A cast desk fan of 11.3 kg stands on a flat rim, 174 mm inside and 196 mm outside, and needs something under it that protects polished desks and doesn't slide. Three screw heads in the base, 62 mm from its centre, hang 0.1 mm below the rim's face and must never touch the desk. It stays indoors and is dragged about now and then. We need 30,000 a year.

The rim alone would let the screw heads scratch the desk, so this piece must lift the fan as well as soften it. I use felt 2 mm thick, which puts the heads 1.9 mm above the desk before it compresses. The load is light: 111 N on a ring of 5,780 mm² is 0.02 MPa.

The ring is die cut from sheet, 174 mm inside and 194 mm outside. The bore follows the rim's inner edge. The outside stays 1 mm short of the rim's edge all round, so a ring glued slightly off centre doesn't show. The 10 mm band is wide enough to handle without tearing and gives the glue nearly the whole rim.

The model, in CadQuery:

```python
"""Felt ring."""

import cadquery as cq

FELT_T = 2
BASE_R = 98
RIM_IN = 87


def ring(bore, outside, length):
    return cq.Workplane("XY").circle(outside / 2).circle(bore / 2).extrude(length)


FELT = (2 * RIM_IN, 2 * BASE_R - 2, FELT_T)

result = ring(*FELT)
```
